Two of these hold a folding seat's frame to a bathroom wall: 40,000 a year, one pattern for both. Measure from the middle of the front face.

- Seven uprights, 24 mm wide, are glued to the front face at 50 mm centres. A countersunk 6.3 x 38 mm screw (90 degrees, 9 mm head) goes from the wall side into each, 22 mm deep.
- Two wall screws per rail, 8 mm, in 10 mm plugs; head and 18 mm washer are 7 mm high together. Each is pulled with up to 1 kN.
- Folded seat bars lie against the front face between the uprights, so nothing may stand out there.
- On the lower rail, six 24 mm wide tails between the uprights push up against the underside, from the front face to 13 mm behind it, with up to 14.5 kN in all. They swing to 16.2 mm behind that face and mustn't touch the wall.
- Depth available: 27 mm.

A beech bar, 324 x 34 x 22 mm, ends flush with the outer uprights. Its 22 mm of thickness keeps the swinging tails 5.8 mm off the wall. That can pinch a finger, which needs 25 mm, and a rail of the full 27 mm would still leave only 10.8 mm. So the seat must carry a warning to keep fingers from behind the tails while it is folded or opened.

The tails bear right up to the front face, so the two long edges there stay square; the other edges are rounded by 2 mm.

The frame screws sit in 10 mm recesses with their heads 6 mm below the wall face. That keeps 16 mm of each screw in the rail and sends 22 mm into the upright.

The wall screws go 125 mm either side of the middle, in the gaps between the outermost uprights. Recesses 19 mm wide and 8 mm deep sink the 7 mm of head and washer below the folded bars. The 11 mm holes let a 10 mm plug through. At 1 kN the washer presses on the wood with about 6 MPa.

A CNC borer drills all nine holes from two sides, and one pattern serves both rails.

CAD program (OpenSCAD, mm):

```openscad
/* Wall rail. Origin in the middle of the face that lies on the uprights. */

$fn = 96;

EDGE_R = 2;  // on the edges of all bars
BAR_W = 24;
GAP = 1;  // between an upright and a slat: room for the bars to swell
PITCH = 2 * (BAR_W + GAP);
UPRIGHTS = 7;
UPRIGHT_XS = [for (i = [0 : UPRIGHTS - 1]) (i - (UPRIGHTS - 1) / 2) * PITCH];
INNER_XS = [for (i = [0 : UPRIGHTS - 2]) UPRIGHT_XS[i] + PITCH / 2];
RAIL_L = (UPRIGHTS - 1) * PITCH + BAR_W;
RAIL_H = 34;
RAIL_T = 22;  // with the uprights' 28, 50 thick when folded; 9 behind the open tails but 5.8 as they swing, too little for a finger
ANCHOR_XS = [INNER_XS[0], INNER_XS[len(INNER_XS) - 1]];
ANCHOR_D = 11;  // for a hex-head screw DIN 571 8 x 100 in a 10 mm nylon wall plug, which needs no setting torque
ANCHOR_RECESS_D = 19;
ANCHOR_RECESS_DEPTH = 8;  // its head, 5.5, and a washer 8.4 x 18 x 1.5 lie below the folded slats
RECESS_D = 10;
HEAD_DEPTH = 6;  // each screw's head lies this far below the wall face
SCREW_HEAD_D = 9;
CLEARANCE_D = 6.4;
RECESS_DEPTH = HEAD_DEPTH - (RECESS_D - SCREW_HEAD_D) / 2;  // where the countersink begins

eps = 0.01;

// Ball with vertices on its poles, so that the faces it bounds stay flat
module ball(r) {
    rotate_extrude()
        intersection() {
            circle(r = r);
            translate([0, -r]) square([r, 2 * r]);
        }
}

// Corner with rounded end edges and a sharp long edge
module mitred_corner(r) {
    intersection() {
        cylinder(r = r, h = 4 * r, center = true);
        rotate([90, 0, 0]) cylinder(r = r, h = 4 * r, center = true);
    }
}

// Bar with its face on the uprights at z = 0 and its wall face at z = RAIL_T
module bar() {
    hull()
        for (x = [-1, 1], y = [-1, 1])
            translate([x * (RAIL_L / 2 - EDGE_R), y * (RAIL_H / 2 - EDGE_R), 0]) {
                translate([0, 0, EDGE_R]) mitred_corner(EDGE_R);
                translate([0, 0, RAIL_T - EDGE_R]) ball(EDGE_R);
            }
}

// Recess, 90 degree countersink and clearance hole, sunk from the wall face
module screw_hole() {
    csk_z = RAIL_T - RECESS_DEPTH;
    rotate_extrude()
        polygon([
            [0, -eps],
            [CLEARANCE_D / 2, -eps],
            [CLEARANCE_D / 2, csk_z - (RECESS_D - CLEARANCE_D) / 2],
            [RECESS_D / 2, csk_z],
            [RECESS_D / 2, RAIL_T + eps],
            [0, RAIL_T + eps]
        ]);
}

// Counterbored hole, sunk from the face on the uprights
module anchor_hole() {
    rotate_extrude()
        polygon([
            [0, -eps],
            [ANCHOR_RECESS_D / 2, -eps],
            [ANCHOR_RECESS_D / 2, ANCHOR_RECESS_DEPTH],
            [ANCHOR_D / 2, ANCHOR_RECESS_DEPTH],
            [ANCHOR_D / 2, RAIL_T + eps],
            [0, RAIL_T + eps]
        ]);
}

module rail() {
    rotate([90, 0, 0])
        difference() {
            bar();
            for (x = UPRIGHT_XS) translate([x, 0, 0]) screw_hole();
            for (x = ANCHOR_XS) translate([x, 0, 0]) anchor_hole();
        }
}

rail();
```
